At the end of a robot's climbing arm a small wheel turns the arm's belt round. It runs free at about 53 rpm. Measure from the belt's inner edge, positive toward the arm.
- Belt: 0 to 12 mm, 12 lugs to the turn at 13.3 mm pitch, band 1.4 mm thick; lugs 6 mm high, 10 mm wide at the root and 5 at the tip, blended into the band with a radius of 1.2 mm.
- Two 688 bearings (8x16x5), near faces at -0.4 and 6.0 mm. The axle's head, 10.6 mm across, lies before the first, from -1.8 to -0.4 mm, and must not stand out of the wheel.
- Arm face at 14.4 mm; its 14 mm boss reaches in to 11.7 mm.
- Folded, the arm brings the wheel beside a track wheel whose face is at -4.6 mm. They must not touch.
- The wheel alone keeps the belt on the arm's tip.
- Loads: 29 N radial, 20 N sideways.
- 80 a year, for dry indoor use.

With only 19 mm between the track wheel and the arm, belt, flanges and bearings must share the same width. The wheel is 16 mm wide, from -2 to 14 mm, which leaves 2.6 mm on the track side and 0.4 mm on the arm side.

It is a PETG disc without spokes, printed outer face down so that the pockets come out true. It needs support under the teeth, which reach 2.2 mm beyond the outer flange, and in the pockets, which the inner flange spans. Twelve pockets take the lugs with 0.3 mm of play at the flanks. Their mouths are rounded to a radius of 1.2 mm, the same as the blends at the lugs' roots: sharp ones would dig about 0.2 mm into the blends, and a smaller radius would still touch them when a lug lies against its flank. A 1.6 mm flange at each end holds the belt by its lugs. The flanges' radius is 22.5 mm, below the band's seat at 24.7, so the band never rides on them.

The bearings go in from opposite ends against a lip 1.4 mm thick, which also takes the 20 N side load. On the arm side the lip slopes away from radius 7.4 mm, which leaves the outer bearing a flat 0.56 mm wide. From 7.8 mm it would be only 0.16 mm, less than the rounding of the ring's corner, 0.2 mm or more. Even a ring with a corner of 0.5 mm rests on 0.1 mm of the flat, or 4.7 mm², which 20 N press with 4.3 N/mm², about a tenth of what PETG bears. The flat overhangs in the print, and any sag is cut away when the seat is sized. Their seats are sized after printing, 0.08 mm under the bearing. The outer seat runs through to the face, so the arm's boss can enter it.

The model, in FreeCAD:

```python
"""Tip wheel. z = 0 is the inner flange's belt side, 0.4 mm to the track side of the belt's inner edge; +z points to the arm."""

import math
import FreeCAD as App
import Part
from FreeCAD import Vector

PITCH = 13.3  # as fitted; the belts are urethane rubber of 95 Shore A, pressed in a mould since the shop prints nothing soft
TIP_TEETH = 12
BAND = 1.4  # thickness, about the pitch line
LUG_ROOT = 10
LUG_TIP = 5
LUG_H = 6
LUG_BLEND = 1.2  # radius at the lugs' roots
LUG_PLAY = 0.3
FLIPPER_X, FLIPPER_W = 100, 12
TIP_R = TIP_TEETH * PITCH / (2 * math.pi)  # pitch radius
PLAY = 0.2
PRESS = 0.08
LEAD_IN = 0.5
SIDE_PLAY = 0.4
TIP_FLANGE_R, TIP_FLANGE = 22.5, 1.6
TIP_X = FLIPPER_X - SIDE_PLAY - TIP_FLANGE
TIP_W = FLIPPER_W + 2 * (SIDE_PLAY + TIP_FLANGE)
B688 = (8, 16, 5, 10.6)
AXLE_HEAD = 1.4
TIP_LIP = 1.4
TIP_BEARING_XS = [TIP_X + PLAY + AXLE_HEAD + k * (B688[2] + TIP_LIP) for k in (0, 1)]
TIP_SEATS = (TIP_BEARING_XS[0] + B688[2] - TIP_X, TIP_BEARING_XS[1] - TIP_X)


def spin(points):
    """Revolves an outline of (radius, z) about Z."""
    corners = [Vector(r, 0, z) for r, z in points]
    face = Part.Face(Part.makePolygon(corners + corners[:1]))
    return face.revolve(Vector(0, 0, 0), Vector(0, 0, 1), 360)


def toothed_disc(pitch_r, teeth):
    """A wheel's section: the band lies on it, and the lugs drop into its pockets."""
    seat, root, tip = pitch_r - BAND / 2, LUG_ROOT / 2 + LUG_PLAY, LUG_TIP / 2 + LUG_PLAY
    floor = seat - LUG_H - LUG_PLAY

    # the pockets' mouths clear the lugs' blends
    corner = Vector(floor, tip, 0)
    flank = (Vector(seat, root, 0) - corner).normalize()
    normal = Vector(-flank.y, flank.x, 0)
    start = corner + normal * LUG_BLEND
    along = start.dot(flank)
    reach = math.sqrt(along ** 2 - start.dot(start) + (seat - LUG_BLEND) ** 2) - along
    centre = start + flank * reach
    outward = centre * (1 / centre.Length)
    flank_end = centre - normal * LUG_BLEND
    blend_mid = centre + (outward - normal).normalize() * LUG_BLEND
    rim = outward * seat

    upper = [corner, flank_end, blend_mid, rim]
    lower = [Vector(p.x, -p.y, 0) for p in reversed(upper)]
    half = math.pi / teeth
    land_mid = Vector(seat * math.cos(half), seat * math.sin(half), 0)
    next_rim = App.Rotation(Vector(0, 0, 1), 360 / teeth).multVec(lower[0])

    edges = []
    for k in range(teeth):
        turn = App.Rotation(Vector(0, 0, 1), k * 360 / teeth)
        p = [turn.multVec(point) for point in lower + upper + [land_mid, next_rim]]
        edges += [
            Part.Arc(p[0], p[1], p[2]).toShape(),
            Part.LineSegment(p[2], p[3]).toShape(),
            Part.LineSegment(p[3], p[4]).toShape(),
            Part.LineSegment(p[4], p[5]).toShape(),
            Part.Arc(p[5], p[6], p[7]).toShape(),
            Part.Arc(p[7], p[8], p[9]).toShape(),
        ]
    return Part.Face(Part.Wire(edges))


seat, lip = (B688[1] - PRESS) / 2, B688[1] / 2 - 1
inner, first, second, outer = (z - TIP_FLANGE for z in (0, *TIP_SEATS, TIP_W))

wheel = toothed_disc(TIP_R, TIP_TEETH).extrude(Vector(0, 0, outer - TIP_FLANGE))
flanges = [Part.makeCylinder(TIP_FLANGE_R, TIP_FLANGE, Vector(0, 0, z)) for z in (inner, outer - TIP_FLANGE)]
wheel = wheel.fuse(flanges).removeSplitter()
rims = [e for e in wheel.Edges if e.CenterOfMass.z < inner + 0.01 or e.CenterOfMass.z > outer - 0.01]
wheel = wheel.makeChamfer(LEAD_IN, rims)
wheel = wheel.cut(spin([(0, inner), (seat + LEAD_IN, inner), (seat, inner + LEAD_IN), (seat, first), (lip, first), (lip, second - 1), (lip + 0.4, second),
                        (seat, second), (seat, outer - LEAD_IN), (seat + LEAD_IN, outer), (0, outer)]))  # two 688 seats with a lip between

result = wheel
Part.show(result)
```
